- Lies between a quadcopter's roof plate and the battery strapped on it, and keeps the battery from slipping.
- Datum: craft centre, on the plate's upper face.
- Screw heads stand on the plate at (±14, ±28), 5.7 mm across and 1.65 mm high. They must not touch the battery's soft wrapping.
- The plate is pierced along its middle: five diamonds, 11 wide and 10.5 long, every 17 mm from y = -31 to 37, with darts between them that reach x = ±8.6.
- Strapped load up to 30 N downward in hard turns.
- Free length on the plate: y = -55 to 65.
- Dust and cut grass get everywhere, so no sticky surface may lie open.
- 150 a year, at the least mass.

The screw heads fix most of this. Their inner edges are at x = ±11.15, so a pad 21.6 mm wide passes between them with 0.35 mm a side. At 3 mm thick it holds the battery 1.35 mm clear of them.

Rubber gives the grip. I cut it by laser from self-adhesive sheet, which needs no die and no separate gluing.

It is 84 mm long, from y = -39 to 45, so it reaches past the five diamonds at both ends. Its own windows repeat those beneath it. A plain rectangle would leave adhesive open to dust from below, and would weigh more.

About 1,200 mm² of rubber remains. Under 30 N the pressure is 0.025 MPa, so the pad hardly sinks and the clearance over the screws holds.

The model, in FreeCAD:

```python
"""Battery pad."""

import FreeCAD as App
import Part
from FreeCAD import Vector
import math

WINDOW_R = 1  # corners of all windows
LATTICE_START, LATTICE_PITCH, LATTICE_COUNT = -31, 17, 5
DIAMOND = (11, 10.5)
DART = [(2, 0), (8.6, -6), (8.6, 6)]
PAD_W, PAD_FRONT, PAD_REAR, PAD_R = 21.6, -39, 45, 2
PAD_T = 3  # holds the pack 1.35 clear of the screw heads beside it


def outline(corners, radius):
    """A face from corners (x, y), all rounded with radius."""
    points = [Vector(x, y, 0) for x, y in corners]
    arcs = []
    for i, point in enumerate(points):
        to_previous = (points[i - 1] - point).normalize()
        to_next = (points[(i + 1) % len(points)] - point).normalize()
        inward = (to_previous + to_next).normalize()
        half_angle = to_previous.getAngle(to_next) / 2
        setback = radius / math.tan(half_angle)
        middle = point + inward * (radius / math.sin(half_angle) - radius)
        arcs.append((point + to_previous * setback, middle, point + to_next * setback))
    edges = []
    for i, arc in enumerate(arcs):
        edges.append(Part.LineSegment(arcs[i - 1][2], arc[0]).toShape())
        edges.append(Part.Arc(*arc).toShape())
    return Part.Face(Part.Wire(edges))


def diamond(width, length):
    return outline([(width / 2, 0), (0, length / 2), (-width / 2, 0), (0, -length / 2)], WINDOW_R)


def lattice():
    """Diamonds along the middle with darts between them, shared by the top plate and its pad."""
    windows = []
    for k in range(LATTICE_COUNT):
        windows.append(diamond(*DIAMOND).translated(Vector(0, LATTICE_START + k * LATTICE_PITCH, 0)))
    dart = outline(DART, WINDOW_R)
    for k in range(LATTICE_COUNT - 1):
        for angle in (0, 180):
            turned = dart.rotated(Vector(0, 0, 0), Vector(0, 0, 1), angle)
            windows.append(turned.translated(Vector(0, LATTICE_START + (k + 0.5) * LATTICE_PITCH, 0)))
    return windows


pad = outline(
    [(-PAD_W / 2, PAD_FRONT), (PAD_W / 2, PAD_FRONT), (PAD_W / 2, PAD_REAR), (-PAD_W / 2, PAD_REAR)],
    PAD_R,
).extrude(Vector(0, 0, PAD_T))
pad = pad.cut([window.extrude(Vector(0, 0, PAD_T)) for window in lattice()])

result = pad
Part.show(result)
```
